Wires pass through the middle of a robot joint, inside a motor shaft that spins at up to 3,200 rpm. We need the tube that shields them and turns with the joint's output. Zero is the output hub's outer face; positive runs into the joint.

- Hub: bore 18.5 mm, 0 to 29. From 23.8 on, its thin nose centres the gear with 0.01 mm of play and must not swell.
- V-ring for an 18 mm shaft, at 41 to 45.5.
- Motor shaft: bore 19 mm, 45.5 to 138. No contact.
- Encoder ring: bore 17 mm, resting on a shoulder at 138.5.
- Bearing 6803, bore 17 mm, 143.2 to 148.2.

Inside go two 3.4 mm wires and one 4.5 mm cable, twisted up to 360° each way. The tube must stay put in the hub without moving endways. Some grease at the V-ring; 600 a year.

The encoder reads the output through this tube, so it must sit firm and run true. I turn it from drawn 6061 tube, with all fits in one chucking.

It is pressed into the hub with 0.045 mm of interference, up to a 2 mm collar that sets its depth. The press seat ends at 21 mm, nearly 3 mm before the hub's nose, which it would otherwise spread beyond the gear's 0.01 mm of play. From there on the tube is 18 mm. That suits the V-ring and leaves 0.5 mm all round inside the motor shaft.

At 138.5 mm it steps to 16.99 mm. The step is the encoder ring's shoulder, and the journal slides into the bearing that steadies the far end. The bore is 14 mm, with broken edges where wires enter and leave. It leaves the wires slack to twist in, and a 1.5 mm wall at the journal.

The model, in build123d:

```python
"""Large cable tube. The hub's outer face, the brief's zero, is at z = -74 here; z also runs into the joint."""

from types import SimpleNamespace as Sizes
from build123d import *

LEAD_IN = 0.5
SNUG = 0.01
BALL = {6004: (20, 42, 12), 6005: (25, 47, 12), 6801: (12, 21, 5), 6803: (17, 26, 5), 6805: (25, 37, 7)}
SEAL_W = 4
SHAFT_NOSE = 3
RUNNING_GAP = 0.5
BRAKE_PROUD = 13
RING_T = 1.2
RING_HUB = 3
READER_GAP = 0.3
ENCODER_WALL = 2.5
TUBE_STEP = 0.5
TUBE_PRESS = 0.045
TUBE_COLLAR = 2
TUBE_RELIEF = 3  # the press seat ends so far short of the gear, which is centred on the hub's thin nose; a press fit there would swell the nose
POST_L = 30


def joint_size(**given):
    """One size of joint: its bought parts' sizes, and the heights at which they stack up."""
    j = Sizes(**given)
    j.shaft_d, j.ball_d, j.ball_w = BALL[j.ball]
    j.journal_d, j.steady_d, j.steady_w = BALL[j.steady]
    j.sleeve_d = j.stator_d + 6
    j.tube_d = j.journal_d + 1
    j.encoder_r = j.brake_d / 2 + ENCODER_WALL
    j.z_bearing = -j.face + SEAL_W + 1
    j.z_dish = j.z_bearing - j.hub_web
    j.z_web = j.z_bearing + j.bearing_w
    j.z_spline = j.z_web + j.cup_l
    j.z_cam = j.z_spline + 0.5
    j.z_nose = j.z_cam - SHAFT_NOSE
    j.z_motor = j.z_spline + j.spline_w
    j.z_flange = j.z_motor + j.flange_t
    j.z_pilot = j.z_flange - 2
    j.z_ball = j.z_motor + 3
    j.z_wall = j.z_ball + j.ball_w
    j.z_stack = j.z_wall + 1 + j.overhang
    j.z_lead = j.z_stack + j.stack + j.overhang / 2
    j.z_shield = j.z_stack + j.stack + j.overhang + 1.5
    j.z_brake = j.z_shield + j.shield_t
    j.z_reader = j.z_brake + j.brake_h
    j.z_back = j.z_reader - BRAKE_PROUD
    j.z_motor_ring = j.z_reader + READER_GAP
    j.z_output_ring = j.z_motor_ring + RING_HUB + RING_T + RUNNING_GAP
    j.z_steady = j.z_output_ring + RING_T + RING_HUB + RUNNING_GAP
    j.z_tube = j.z_steady + j.steady_w
    j.z_board = j.z_back + POST_L
    j.angles = [360 * (k + 0.5) / j.radial_count for k in range(j.radial_count)]
    return j


LARGE = joint_size(  # axes 1 to 3: size 32 gear set
    name="Large", face=70, spigot_d=116, socket=16, radial_at=8, radial_count=8, m=5, hub_web=9, hub_rim=12, seal_bore=110,
    bearing_bore=55, bearing_d=120, bearing_w=15, roller_d=85, inner_pcd=65, outer_pcd=105, bearing_screw=20,
    spline_d=110, spline_w=14, spline_pcd=100, teeth_d=81.3, cup_l=24, boss_d=52, boss_h=6, boss_bore=26, boss_pcd=40, web_bore=88,
    gear_m=5, cup_m=8, cup_screw=20, spline_screw=30, tie_bolt=90,
    stator_d=85, stack=23, overhang=5.5, stator_bore=63, stator_rim=2.2, rotor_bore=51, ball=6805, flange_t=6,
    shield_d=110, shield_t=10, shield_flat=47, wave=Sizes(d=36.6, bore=30.6, t=0.4, high=1.6, newtons=60), bush="Large lead bush", bush_d=6, circlip="Circlip",
    brake_d=66, brake_h=15, brake_pcd=56, brake_screw=35, ring_d=40, reader_d=49, steady=6803, tube_bore=14, post_pcd=96,
    board=Sizes(name="Drive board", d=116, flat=42, core=3.4, core_pitch=7.2, phase=2.2, phase_pitch=6.2, plug_z=4.2, plug_l=24,  # the places are where the leads leave their mated plugs
                power_in=24.5, power_out=(30, -20), motor=(40, 23), core_r=2.2, signal_y=3.3, riser_r=54.5))


def chamfered(corners):
    """The points of a closed outline; a corner (r, z, c) is broken by c."""
    points = []
    for before, corner, after in zip(corners[-1:] + corners, corners, corners[1:] + corners[:1]):
        here = Vector(corner[:2])
        ends = [here + (Vector(other[:2]) - here).normalized() * corner[2] for other in (before, after)] if any(corner[2:]) else [here]
        points += [(p.X, p.Y) for p in ends]
    return points


def turned(corners):
    """A half section (r, z) revolved about z."""
    with BuildPart() as piece:
        with BuildSketch(Plane.XZ):
            Polygon(*chamfered(corners), align=None)
        revolve(axis=Axis.Z)
    return piece.part


def cable_tube_section(j):
    """Pressed into the hub up to its collar; the far end has a shoulder for the output encoder's ring, and runs in a bearing."""
    bore, seat, journal, low, step = j.tube_bore / 2, (j.tube_d + TUBE_STEP + TUBE_PRESS) / 2, (j.journal_d - SNUG) / 2, j.z_dish - TUBE_COLLAR, j.z_web - TUBE_RELIEF
    return [(bore, low, LEAD_IN), (seat + 1, low, 0.3), (seat + 1, j.z_dish), (seat, j.z_dish), (seat, step), (j.tube_d / 2, step + 1),
            (j.tube_d / 2, j.z_output_ring), (journal, j.z_output_ring), (journal, j.z_tube, 0.3), (bore, j.z_tube, 0.4)]


j = LARGE

result = turned(cable_tube_section(j))
```
